In a drone's gimbal this part carries a 360 g camera on the pitch motor and turns with it. Put the datum on the pitch axis, x, where it passes 10 mm behind the vertical pan axis, with y to the rear and z up when the lens looks straight down: the motor's face is at x = 31 mm with four M3 holes on a 22 mm circle round a 10 mm hollow shaft, and the camera, 66 mm wide in x and 56 mm in y, has its 1/4-20 socket in the face at y = −28 mm, at x = −15 and z = 10 mm. It must slide 5 mm either way in x for balance; the lens travels 30° to the front of straight down and 120° to the rear, to above the horizon, and 5° beyond each end the part must meet a fixed 6 mm pin at y = 26 mm, z = 0, under the motor's 0.3 N·m peak, on 200 aircraft a year.

The motor's face and the camera's face stand at right angles, so an L of bent sheet joins them directly. I use 3 mm aluminium 5052, which bends without cracking at an inner radius of 3 mm and needs no tooling beyond the laser and the press.

The front leg lies against the camera, 24 mm high round its screw. A slot 6.6 mm wide gives the 5 mm of trim each way. The other leg, the cheek, takes the motor's four screws, and a 10 mm hole lets leads through the hollow shaft. Its inner face is 10 mm from the camera at mid-trim, which leaves room for them.

The cheek also makes the end stops. Two straight edges, at 41.6° and −131.6° from the y axis, allow for the pin's radius and meet it at −35° and 125°. The motor can press there with only 0.3 / 0.026 = 12 N.

The part in FreeCAD (millimetres):

```python
"""Camera bracket. Origin where the pitch axis passes the pan axis. The two straight edges of its cheek meet the pitch stop pin."""

import math
import FreeCAD as App
import Part
from FreeCAD import Vector

M3_CLEAR = 3.4
TILT_MOTOR = (42, 21, 22)
SHAFT_BORE = 10
SHEET = 3
ROLL_X = 52
CAMERA = (66, 56, 30)
TRIPOD_Z = 10
CAMERA_X, TRIM = -15, 5  # the camera balances the pitch motor, and slides either way in its slot
CRADLE_X = ROLL_X - TILT_MOTOR[1]
PITCH_RANGE = (-30, 120)
OVERRUN = 5
STOP_D = 6
STOP_R = 26


def sin(a):
    return math.sin(math.radians(a))


def cos(a):
    return math.cos(math.radians(a))


def tan(a):
    return math.tan(math.radians(a))


def asin(v):
    return math.degrees(math.asin(v))


def round_about(r, count, start=0):
    return [(r * cos(start + 360 * k / count), r * sin(start + 360 * k / count)) for k in range(count)]


TILT_SCREWS = round_about(TILT_MOTOR[2] / 2, 4, 45)


def channel(outer, span):
    """Bent sheet: a section through the outer corners, which turn left, run out span to each side. The inner radius is one thickness."""
    outer = [Vector(x, y, 0) for x, y in outer]
    ways = [(b - a).normalize() for a, b in zip(outer, outer[1:])]
    normals = [Vector(-w.y, w.x, 0) for w in ways]
    inner = [p + (m + n) * (SHEET / (1 + m.dot(n)))
             for p, m, n in zip(outer, normals[:1] + normals, normals + normals[-1:])]
    section = Part.Face(Part.makePolygon(outer + inner[::-1] + outer[:1]))
    strip = section.translated(Vector(0, 0, -span)).extrude(Vector(0, 0, 2 * span))
    for corners, radius in ((outer[1:-1], 2 * SHEET), (inner[1:-1], SHEET)):
        bends = [e for e in strip.Edges if any(e.CenterOfMass.isEqual(p, 1e-3) for p in corners)]
        strip = strip.makeFillet(radius, bends)
    return strip


def drilled(x, *groups, depth=2 * SHEET):
    """Holes through the one wall that lies on the YZ plane at x."""
    return [Part.makeCylinder(d / 2, 2 * depth, Vector(x - depth, y, z), Vector(1, 0, 0))
            for d, places in groups for y, z in places]


ROLL_W = TILT_MOTOR[2] + 8
PITCH_STOPS = (PITCH_RANGE[0] - OVERRUN, PITCH_RANGE[1] + OVERRUN)

front, top, foot, pin = -CAMERA[1] / 2 - SHEET, TRIPOD_Z + 12, TRIPOD_Z - 12, asin(STOP_D / 2 / STOP_R)
upper, lower, reach = pin - PITCH_STOPS[0], -pin - PITCH_STOPS[1], STOP_R + STOP_D
end = CAMERA_X - TRIM - 9
bracket = channel([(end, front), (CRADLE_X, front), (CRADLE_X, reach)], reach)

outline = [(0, 0), (top / tan(upper), top), (front, top), (front, foot), (front + 2 * SHEET + 2, foot), (reach * cos(lower), reach * sin(lower)), (0, 0)]
side = Part.Face(Part.makePolygon([Vector(-ROLL_X, y, z) for y, z in outline])).extrude(Vector(2 * ROLL_X, 0, 0))
side = side.makeFillet(1.5, [e for e in side.Edges if e.BoundBox.XLength > 1
                             and front + 1 < e.CenterOfMass.y and abs(e.CenterOfMass.z) > 1])
side = side.fuse(Part.makeCylinder(ROLL_W / 2, 2 * ROLL_X, Vector(-ROLL_X, 0, 0), Vector(1, 0, 0))).removeSplitter()
bracket = bracket.common(side)

bracket = bracket.makeFillet(6, [e for e in bracket.Edges if e.BoundBox.XMax < end + 1 and e.BoundBox.YLength > 1])
bracket = bracket.cut(drilled(CRADLE_X, (SHAFT_BORE, [(0, 0)]), (M3_CLEAR, TILT_SCREWS)))

r = 6.6 / 2
left, right = CAMERA_X - TRIM, CAMERA_X + TRIM
low, high = TRIPOD_Z - r, TRIPOD_Z + r
slot = Part.Wire([
    Part.LineSegment(Vector(left, front, low), Vector(right, front, low)).toShape(),
    Part.Arc(Vector(right, front, low), Vector(right + r, front, TRIPOD_Z), Vector(right, front, high)).toShape(),
    Part.LineSegment(Vector(right, front, high), Vector(left, front, high)).toShape(),
    Part.Arc(Vector(left, front, high), Vector(left - r, front, TRIPOD_Z), Vector(left, front, low)).toShape(),
])
bracket = bracket.cut(Part.Face(slot).extrude(Vector(0, SHEET, 0)))

result = bracket
Part.show(result)
```
